This shaft drives one track of a stair carrier with up to 500 N m, and 600 are needed a year; distances are in mm outboard from the inner face of its inner bearing. Two bearings of 35 x 72 x 17 sit at 0 to 17 and 111 to 128, a toothed wheel 76 wide with a 38 mm bore and two 10 x 8 x 70 keys at 26.5 to 102.5, a spacer ring of 46 mm outside diameter at 102.5 to 111, and a gear at −42 to 0, whose bore is a hexagon of 30 across flats with a round 35 mm length in its last 6 mm, held on by an M12 end screw. The gear pushes with 7.5 kN at −18, belt and ground together with up to 8.7 kN at the wheel's middle, and the shaft is fitted from outboard through the inner bearing.

Fitting from outboard means that everything on the gear's end must pass a 35 mm bearing. A hexagon of 30 mm has corners of 34.6 mm, so it does. The round length beside it centres the gear.

The shaft is 174 mm long and turned from 42CrMo4. A 46 mm collar between inner bearing and wheel gives both a shoulder. The wheel's seat is 38 mm, larger than the outer bearing's 35, so the wheel slides on before that bearing, which a circlip holds in a 33 mm groove.

The two keyways leave a 28 mm core: 16 × 500,000 / (π × 28³) = 116 MPa in torsion. There wheel and gear together add at most 340 N m of bending, or 158 MPa. Both are modest for this steel, which leaves room for shocks and notches.

Bearing and wheel seats are ground in one holding, so they run true to each other. Both ends are tapped M12.

The model, in build123d:

```python
"""Drive shaft, along z from its gear end at z = 0; the inner face of the inner bearing is at z = 41.

Sizes with _Y in their names are distances from the carrier's middle plane, where that face is at 246.
"""

from build123d import *

TRACK_Y = 310.5
WHEEL_W = 76
WHEEL_IN_Y = TRACK_Y - WHEEL_W / 2
SPROCKET_BORE, SPROCKET_PLAY = 38, 0.05
WALL_OUT_Y = 266
PLATE_T, PLATE_OUT_Y = 6, 360
PLATE_IN_Y = PLATE_OUT_Y - PLATE_T
DRIVE_BEARING = (35, 72, 17)  # 6207
BOSS_LIP = 3
END_GROOVE = (33, 1.6)
INNER_BEARING_Y = WALL_OUT_Y - BOSS_LIP - DRIVE_BEARING[2]
OUTER_BEARING_Y = PLATE_IN_Y + BOSS_LIP
SHAFT_Y0, SHAFT_Y1, COLLAR_D, SHAFT_TAP = 205, 379, 46, 24
SLIP = 0.03
PRESS = 0.01
SPROCKET_KEY = (10, 8, 70)
KEY_SEAT = {10: (5, 3.3), 8: (4, 3.3), 5: (3, 2.3)}  # depth in the shaft and in the hub
GEAR_HEX, GEAR_HEX_PLAY, GEAR_PILOT = 30, 0.05, 6  # the gear is driven by a hexagon, and centred on a round length beside the bearing


def outline(corners):
    """A face through corners (x, y), or (x, y, radius) where they are rounded."""
    with BuildSketch() as sketch:
        Polygon(*[c[:2] for c in corners], align=None)
        for x, y, radius in (c for c in corners if len(c) == 3):
            fillet(sketch.vertices().sort_by_distance((x, y, 0))[0], radius)
    return sketch.sketch


def stepped(steps, edge=1):
    """A contour (diameter, z) from z = 0 through steps (diameter, end), chamfered at both ends; a negative edge suits a bore."""
    points, z = [], 0
    for d, end in steps:
        points, z = points + [(d, z), (d, end)], end
    (first, _), (last, _) = points[0], points[-1]
    return [(first - 2 * edge, 0), (first, abs(edge)), *points[1:-1], (last, z - abs(edge)), (last - 2 * edge, z)]


def half_section(outside, bore=None):
    """Half the section, in XZ, of a round piece with those contours (diameter, z)."""
    inside = bore or [(0, outside[0][1]), (0, outside[-1][1])]
    return Plane.XZ * outline([(d / 2, z) for d, z in outside + inside[::-1]])


def groove_section(size, z, other_d):
    """The section of a groove (diameter, width) from z on, in a face of other_d."""
    low, high = sorted((size[0] / 2, other_d / 2))
    return Plane.XZ * outline([(low, z), (high, z), (high, z + size[1]), (low, z + size[1])])


def key_seat(key, shaft_d, z):
    """The floor of a keyway in a shaft along z; it looks along +x."""
    with BuildSketch(Plane((shaft_d / 2 - KEY_SEAT[key[0]][0], 0, z), x_dir=(0, 0, 1), z_dir=(1, 0, 0))) as sketch:
        SlotOverall(key[2], key[0])
    return sketch.sketch


def hex_section(flats):
    with BuildSketch() as sketch:
        RegularPolygon(flats / 2, 6, major_radius=False)
    return sketch.sketch


KEY_TURNS = (0, 180)
SHAFT_L, SHAFT_HEX_L, END_GROOVE_Z = SHAFT_Y1 - SHAFT_Y0, INNER_BEARING_Y - GEAR_PILOT - SHAFT_Y0, OUTER_BEARING_Y + DRIVE_BEARING[2] - SHAFT_Y0
SHAFT_STEPS = [(DRIVE_BEARING[0] - SLIP, INNER_BEARING_Y), (DRIVE_BEARING[0] + PRESS, WALL_OUT_Y - BOSS_LIP), (COLLAR_D, WHEEL_IN_Y), (SPROCKET_BORE - SPROCKET_PLAY, OUTER_BEARING_Y), (DRIVE_BEARING[0] + PRESS, SHAFT_Y1)]
SHAFT_OUTSIDE = [(GEAR_HEX - 1, 0), (SHAFT_STEPS[0][0], 2), *stepped([(d, y - SHAFT_Y0) for d, y in SHAFT_STEPS])[2:]]

with BuildPart() as shaft:
    revolve(half_section(SHAFT_OUTSIDE), Axis.Z)
    with BuildSketch():
        Circle(COLLAR_D / 2)
        add(hex_section(GEAR_HEX - GEAR_HEX_PLAY), mode=Mode.SUBTRACT)
    extrude(amount=SHAFT_HEX_L, mode=Mode.SUBTRACT)
    for turn in KEY_TURNS:
        extrude(Rot(0, 0, turn) * key_seat(SPROCKET_KEY, SPROCKET_BORE, TRACK_Y - SHAFT_Y0), SPROCKET_KEY[1], mode=Mode.SUBTRACT)
    revolve(groove_section(END_GROOVE, END_GROOVE_Z, COLLAR_D), Axis.Z, mode=Mode.SUBTRACT)
    with Locations(Plane.XY.offset(SHAFT_L), Plane((0, 0, 0), z_dir=(0, 0, -1))):
        Hole(12 / 2, SHAFT_TAP)

result = shaft.part
```
